This part carries a 1.84 kg ion source on the fixture of a vacuum chamber. Take the body's axis and the shelf as datum, with X along the fixture.

- **Fixture:** grips two upright faces 98 mm apart, with two M4 bolts a side, 50 mm apart and 7 mm above the shelf.
- **Body:** a flat plate 94 mm across sits on top. It has M4 threads at (±25.5, ±25.5) mm, one M4 for the earth lug at (15, -2.1), and two M3 at (-27, ±13) for a lead clamp that hangs 9.2 mm below the deck.
- **Lead bushes:** three ceramic necks, 8 mm across, come down at (34, 0) and (0, ±34). Hold up their 11 mm flanges.
- **Leads:** leave below the deck towards -X.

From the plate upward the source takes 96 mm of the 130 mm allowed. Plan limit 115 x 115 mm. The body reaches about 430 °C. No zinc, paint or plastics. 150 a year.

The weight is only 18 N (1.84 x 9.81), under 5 N a bolt, so room and heat rule this part. I cut it by laser from 1.5 mm 304 stainless. Mild steel would rust at each venting unless it were plated or painted, and zinc and paint are barred.

Folding both feet down from the deck gives the upright faces without a weld, and the open ends let the leads out. The deck's flat top is 92 mm wide, so the 94 mm plate overhangs 1 mm a side. At 18 mm high it leaves 7.3 mm below the lead clamp and brings the source to 114 mm.

The inside bend radius is 1.5 mm, one thickness. The 4.5 mm foot holes end 5.7 mm below the bend, so they can be cut in the flat and stay round. The 8.6 mm lead holes clear the necks by 0.3 mm all round and leave a 1.2 mm ledge under each flange.

CAD program (build123d, mm):

```python
"""Bracket."""

from math import cos, radians, sin
from build123d import *

CLEAR = {3: 3.4, 4: 4.5, 5: 5.5}
BRACKET_L, BRACKET_W, BRACKET_H, BRACKET_T, BEND_R = 100, 98, 18, 1.5, 1.5
FOOT_HOLE, FOOT_PITCH, FOOT_Z = 4.5, 50, 7  # bolts to the chamber's fixture
BASE_R, BASE_ANGLES = 36, (45, 135, 225, 315)  # screws into the back plate
LEAD_R, LEAD_ANGLES = 34, (270, 90, 0)
LEAD_NECK = 8
LEAD_PLAY = 0.3
CLEAT_X = -27
CLEAT_PITCH = 26
CLEAT_GROOVES = ((-7.5, 4), (7.5, 4), (2.7, 2.8), (-2.1, 4))  # place and width: two filament leads, anode, earth
EARTH_AT = [(15, CLEAT_GROOVES[3][0])]
Z_UNDER = BRACKET_H - BRACKET_T


def polar(r, angle, across=0):
    a = radians(angle)
    return r * cos(a) - across * sin(a), r * sin(a) + across * cos(a)


def around(r, angles):
    return [polar(r, angle) for angle in angles]


BASE_AT, LEAD_AT = around(BASE_R, BASE_ANGLES), around(LEAD_R, LEAD_ANGLES)
CLEAT_AT = [(CLEAT_X, side * CLEAT_PITCH / 2) for side in (-1, 1)]
BRACKET_HOLES = [(CLEAR[4], BASE_AT + EARTH_AT), (CLEAR[3], CLEAT_AT), (LEAD_NECK + 2 * LEAD_PLAY, LEAD_AT)]


def pierce(holes):
    """Through holes along z in the piece that is being built."""
    for d, places in holes:
        with Locations(*places):
            Hole(d / 2)


with BuildPart() as bracket:
    with BuildSketch(Plane.YZ) as section:
        Rectangle(BRACKET_W, BRACKET_H, align=(Align.CENTER, Align.MIN))
        Rectangle(BRACKET_W - 2 * BRACKET_T, Z_UNDER, align=(Align.CENTER, Align.MIN), mode=Mode.SUBTRACT)
        fillet(section.vertices().group_by(Axis.Y)[1], BEND_R)
        fillet(section.vertices().group_by(Axis.Y)[-1], BEND_R + BRACKET_T)
    extrude(amount=BRACKET_L / 2, both=True)
    pierce(BRACKET_HOLES)
    with Locations(Plane.XZ), Locations((0, FOOT_Z)), GridLocations(FOOT_PITCH, 0, 2, 1):
        Hole(FOOT_HOLE / 2)

result = bracket.part
```
